- Closes the battery hatch of a small radio-controlled boat; opened by hand on every trip.
- Datum: flat deck top, centre line, x = 0 at the two aft studs, x forward.
- M5 studs at (0, ±56) and (193, 0). Nuts on them stop the lid's underside 18.5 mm above the deck. Hand knobs press from above on 16 mm faces.
- The hatch coaming is 12.5 mm high. Its foot runs through x / half width -17/83, 105/79 and 212/48, with rounded corners, and ends at x = 220.
- A hollow sponge seal on the coaming, 10 mm high when free, should be folded to 6 or 7 mm. Its middle runs through x / half width -7/34, 36/71, 105/67 and 180/45, with rounded corners. It pushes back with 0.08 N/mm, 40 N in all.
- A switch ends at x = -31; a lamp hood starts at x = 240.
- Rain, waves, strong sun.
- 300 a year.

The lid must press evenly on a soft seal with only three fixings, up to 201 mm apart. Stiffness therefore matters more than strength.

It is vacuum formed from ASA, which stands sunlight and needs only a plug at 300 a year. The skirt adds about a third to the area, so the sheet must be 4 mm thick to leave a wall of 3 mm on average. The shape is a shallow tray 21.5 mm high with 4° of draft and a 7 mm upper radius. The deep skirt stiffens the edge and covers the coaming with 3 mm of clearance at the foot. A 6 mm rim turns outward on the deck, 261 x 188 mm overall, which clears switch and lamp hood.

A shallow panel rises 1 mm aft and nearly 2 mm forward. Its flanks slope only 35°, so the seal can follow them. Three 5.5 mm holes, routed after forming, pass the studs with 0.25 mm of play all round. Squeeze midway between the knobs is still to be tested.

CAD program (CadQuery, mm):

```python
"""Hatch lid, where it lies in the boat: the brief's datum is at x = 378, y = 0, z = 300 here."""

from math import cos, radians, tan
import cadquery as cq

BEAM = 330
DRAFT = 4
DECK_Z = 300
HATCH = [(349, 95, 32), (485, 91, 400), (600, 57, 42), (613, 0, 110)]  # the lid's rim: x, half width, radius
LID_IN, LID_H, LID_R, LID_BLEND = 6, 21.5, 7, 2
LID_WALL = 3  # as formed
PANEL, PANEL_H = [(340, 36, 8), (549, 25, 10)], (1, 2)  # the raised panel runs out over the aft edge; its height aft and forward
PANEL_FLANK = 35  # gentle enough for the gasket to follow
STUDS, STUD_HOLE = [(378, 56), (378, -56), (571, 0)], 5.5


def slope(angle):
    return tan(radians(angle))


def both_sides(half):
    """Corners (x, y, radius) of the port side, aft to forward, as a whole counter-clockwise outline."""
    return [(x, -y, r) for x, y, r in half] + [(x, y, r) for x, y, r in reversed(half) if y]


def rounded(corners, z):
    """The outline with these corners (x, y, radius) at height z, ready to offset or extrude."""
    points = [cq.Vector(x, y, z) for x, y, r in corners]
    face = cq.Face.makeFromWires(cq.Wire.makePolygon(points, close=True))
    for point, (x, y, r) in zip(points, corners):
        corner = min(face.Vertices(), key=lambda v: (v.Center() - point).Length)
        face = face.fillet2D(r, [corner])
    return cq.Workplane(face.outerWire()).toPending()


def lid_panel(inset):
    top, aft = DECK_Z + LID_H, HATCH[0][0] + LID_IN + LID_H * slope(DRAFT) + 0.5
    fore, sunk = PANEL[-1][0] + LID_R, inset / cos(radians(PANEL_FLANK))
    rise = (PANEL_H[1] - PANEL_H[0]) / (fore - aft)
    side = (
        cq.Workplane("XZ")
        .polyline([
            (aft + inset, DECK_Z),
            (fore, DECK_Z),
            (fore, top + PANEL_H[1] - inset),
            (aft + inset, top + PANEL_H[0] - inset + inset * rise),
        ])
        .close()
        .extrude(BEAM, both=True)
        .faces("<X").edges(">Z").fillet(LID_R - inset)
    )
    flanks = (
        rounded(both_sides(PANEL), top - LID_R - sunk)
        .offset2D(LID_R / slope(PANEL_FLANK))
        .extrude(LID_R + PANEL_H[1] + 0.5, taper=90 - PANEL_FLANK)
    )
    return side.intersect(flanks)


def lid_form(inset):
    """The lid on the plinth that forms its rim."""
    half = HATCH[0][1] + LID_IN
    aft, fore = HATCH[0][0] - LID_IN, HATCH[-1][0] + LID_IN
    seat = DECK_Z + LID_WALL - inset
    plinth = (
        cq.Workplane("XY", origin=(aft, 0, DECK_Z - 16))
        .box(fore - aft, 2 * half, seat - (DECK_Z - 16), centered=(False, True, False))
    )
    tier = (
        rounded(both_sides(HATCH), DECK_Z - 2)
        .offset2D(-(LID_IN + inset))
        .extrude(LID_H + 2 - inset, taper=DRAFT)
        .faces(">Z").edges().fillet(LID_R - inset)
    )
    foot = cq.selectors.BoxSelector((aft + 1, -half + 1, seat - 0.1), (fore - 1, half - 1, seat + 0.1))
    return plinth.union(tier).edges(foot).fillet(LID_BLEND + inset).union(lid_panel(inset))


result = (
    rounded(both_sides(HATCH), DECK_Z - 1)
    .extrude(2 * LID_H)
    .intersect(lid_form(0))
    .cut(lid_form(LID_WALL))
    .copyWorkplane(cq.Workplane("XY", origin=(0, 0, DECK_Z + LID_H)))
    .pushPoints(STUDS)
    .hole(STUD_HOLE, 2 * LID_WALL)
)
```
